A force-feedback glove carries a mechanism on its palm, which tugs at the leather with every push. This part keeps the glove's open end snug on the wrist.

- It joins the glove's hem, an oval opening of 71 by 40 mm inside, in leather 0.6 mm thick, which is slit at one side to let the hand in.
- The hem's row of stitches lies 1.2 mm from the leather's edge, and must catch this part all round.
- It may reach up to 10 mm into the glove, and up to 45 mm down the wrist.
- A hand of about 230 mm girth must pass through, and the part must close on the wrist again.
- Worn on bare skin, indoors, for hours.
- 25 a year.

The slit is there to let the opening grow for the hand. This part has to lie snug on the wrist and give as it moves, so it is a stretch part: one plain strip of elastic, 1 mm thick and 43 mm wide, cut to length. No shaping is needed, because the strip takes the hem's oval by itself.

It is about 187 mm long. Its ends lap by 11 mm, which leaves a loop of about 176 mm. To pass a 230 mm hand, a closed loop would have to stretch by some 31 %, which is easy for loose elastic, but not for this one: its stitches tie it to leather that hardly stretches. The hem is about 190 mm round, so a closed loop holds the slit shut and leaves the opening some 40 mm too small for the hand. The ends therefore stay unjoined and lap at the slit, so that they part with it. The outer end stops at the slit's edge. The inner one runs 11 mm past it, and the hem's stitches leave it free there, or they would hold the slit shut again. The 176 mm between are stretched by 8 % as they are sewn, to reach all round the hem.

A patch of low-profile hook-and-loop tape, 10 by 35 mm and 0.75 mm thick in each half, is sewn between the ends below the hem to close them on the wrist. Its hooks are on the inner end and face away from the skin. The lap is a flat overlap, 3.5 mm thick with the tape, and elastic lies between the tape and the skin, so there is no hard ridge on it.

Worn, the loop measures about 70 by 35 mm and slips inside the hem. It reaches 6 mm into the glove, so the stitches at 1.2 mm have plenty of fabric beyond them. The other 37 mm lie on the wrist and spread the grip.

The part in OpenSCAD (millimetres):

```openscad
// Wrist band.

$fn = 180;

CUFF_T = 1;
CUFF_W = 43;
TAPE_T = 0.75;  // each half of the hook-and-loop tape that closes the ends
CUFF_TAPE = [12, 45];  // 10 by 35, between these angles and heights; the hem is at 37
CUFF_TAPE_Z = [1, 36];
CUFF_R = 18.5;  // it is drawn as two half rounds; its unjoined ends lap by 11, between these angles, with the tape in their gap
CUFF_FLAT = 33;
CUFF_LAP = [10, 47];
CUFF_GAP = 2 * TAPE_T + 0.05;
CUFF_RADII = [for (share = [1, 0.5, 0]) CUFF_R - share * (CUFF_T + CUFF_GAP)];  // in the middle of the strip, from its inner end to its outer
CUFF_TURNS = [90 - CUFF_LAP[0], 180, 90 + CUFF_LAP[1]];

inner = CUFF_RADII[0];
far = CUFF_RADII[1];
outer = CUFF_RADII[2];
depth = CUFF_T / 2 + TAPE_T;  // each half of the tape is drawn from the middle of the elastic that it is sewn to

function arc(centre, r, start, turn) =
    let (n = ceil($fn * turn / 360))
    [for (i = [0:n]) let (a = start + turn * i / n) centre + r * [cos(a), sin(a)]];

// One side of a run of arcs, each [centre, radius, start, turn], joined by straight lines
function side(arcs, shift) =
    [for (a = arcs) for (p = arc(a[0], a[1] + shift, a[2], a[3])) p];

function reversed(points) = [for (i = [len(points) - 1:-1:0]) points[i]];

module trace(arcs, line_width) {
    polygon(concat(side(arcs, line_width / 2), reversed(side(arcs, -line_width / 2))));
}

union() {
    linear_extrude(CUFF_W)
        trace([
            [[0, 0], inner, 270 - CUFF_TURNS[0], CUFF_TURNS[0]],
            [[CUFF_FLAT, far - inner], far, 270, CUFF_TURNS[1]],
            [[0, 0], outer, 90, CUFF_TURNS[2]]
        ], CUFF_T);

    for (r = [inner + depth / 2, outer - depth / 2])  // hooks on the inner end, loops on the outer
        translate([0, 0, CUFF_TAPE_Z[0]])
            linear_extrude(CUFF_TAPE_Z[1] - CUFF_TAPE_Z[0])
                trace([[[0, 0], r, 180 + CUFF_TAPE[0], CUFF_TAPE[1] - CUFF_TAPE[0]]], depth);
}
```
